Between a cleaning robot's side door and the body wall behind it runs a 2 mm gap, and this part, fixed to the wall, closes it against dirt and backs the door's edge when a trolley pushes it in with 200 N. The wall is 3 mm ABS whose forming tool can't make a rebate; the door's rim ends 13 mm inside the common outer face, a latch recess keeps the wall clear above 155 mm from the floor, the wall ends at 45 mm, and a tyre turns 23 mm inside the outer face. There is one on each side of the robot, so 2,000 a year.

A rebate has the same section all along the door's edge, so a length sawn from an ABS profile makes it without a tool of its own shape for each side. The same piece, turned end for end, fits the other side.

The section is a Z. A 12 mm flange is bonded behind the wall, a 3 mm web runs inward along its edge, and a 3 mm lip reaches 12 mm forward, which puts 10 mm of it behind the door. The lip's face is 13.5 mm deep, so the shut door clears it by 0.5 mm and leans on it only when pushed. Its back is at 16.5 mm, 6.5 mm from the tyre.

The piece is 98 mm long. With 200 N at the lip's tip the web sees 2.7 N m on 98 × 3² / 6 = 147 mm³, about 18 MPa, well under ABS's 40 or so. The push also peels at the bond, at roughly 1.7 MPa.

The wall behind the bond doesn't hold, though. Its nearest screw is 270 mm from the floor, about 170 mm above the lap's middle, and a strip of it 200 mm wide bends 6.5 mm at 3 × 2,300 × 450 × 6.5 / 170³, about 4 N. The corner at the wall's rear stiffens it several times over, but not fifty times, so with nothing more behind it, 200 N would press the lip onto the turning tyre.

The chassis's designer is therefore asked for a steel hanger on each side. The chassis doesn't have it yet, and until it does, the lap doesn't back the door against the 200 N and shouldn't be made. A 6 mm rib, welded across under the chassis 10 mm ahead of the tyre, has a leg 24 mm wide that comes down to 52 mm from the floor. From the leg a 3 mm cheek runs back behind the whole lip, 17 to 20 mm inside the outer face; steel that ended ahead of the tyre would leave the door's last 40 mm to bend. The drop sensor under the chassis there moves 15 mm forward to make room.

Pushed at the lap's foot, 158 mm below the chassis and 50 mm behind the leg, the hanger twists by 200 × 50² × 158 / (80,000 × 1,450), about 0.7 mm, and bends by about 0.8 mm. That is half of the 3 mm between cheek and tyre. With the 0.5 mm on each side of the lip, the door's edge gives 2.5 mm. The lap closes the gap and passes the push on to the steel; the wall, bent only 2 mm, takes little of it, so web and bond stay below the stresses above.

The model, in build123d:

```python
"""Door lap. The body wall's rebate behind the door's edge, bonded on because a forming tool can't undercut.

Drawn lying down: x runs to the rear from the wall's edge, z outward from the common outer face,
and y along the door's edge from the lap's middle, which is 101 above the floor.
"""

from build123d import *

WALL = 3
DOOR_DEPTH = 13
DOOR_LAP_Z = (52, 150)


def outline(points, plane=Plane.XY):
    """A closed sketch through corners (u, v) or (u, v, radius)."""
    if sum(a[0] * b[1] - a[1] * b[0] for a, b in zip(points, points[1:] + points[:1])) < 0:
        points = points[::-1]
    with BuildSketch(plane) as sketch:
        Polygon(*(p[:2] for p in points), align=None)
        for u, v, radius in (p for p in points if len(p) > 2):
            fillet(sketch.vertices().sort_by_distance((u, v, 0))[0], radius)
    return sketch.sketch


LAP_W, LAP_DEPTH = 12, DOOR_DEPTH + 0.5  # pushed, the lip leans on the chassis's steel hanger, 0.5 behind it
LAP_SECTION = [(0, -WALL - 0.1), (LAP_W, -WALL - 0.1), (LAP_W, -2 * WALL), (WALL, -2 * WALL), (WALL, -LAP_DEPTH - WALL), (-LAP_W, -LAP_DEPTH - WALL), (-LAP_W, -LAP_DEPTH), (0, -LAP_DEPTH)]
LAP_L = DOOR_LAP_Z[1] - DOOR_LAP_Z[0]

with BuildPart() as part:
    extrude(outline(LAP_SECTION, Plane.XZ), LAP_L / 2, both=True)

result = part.part
```
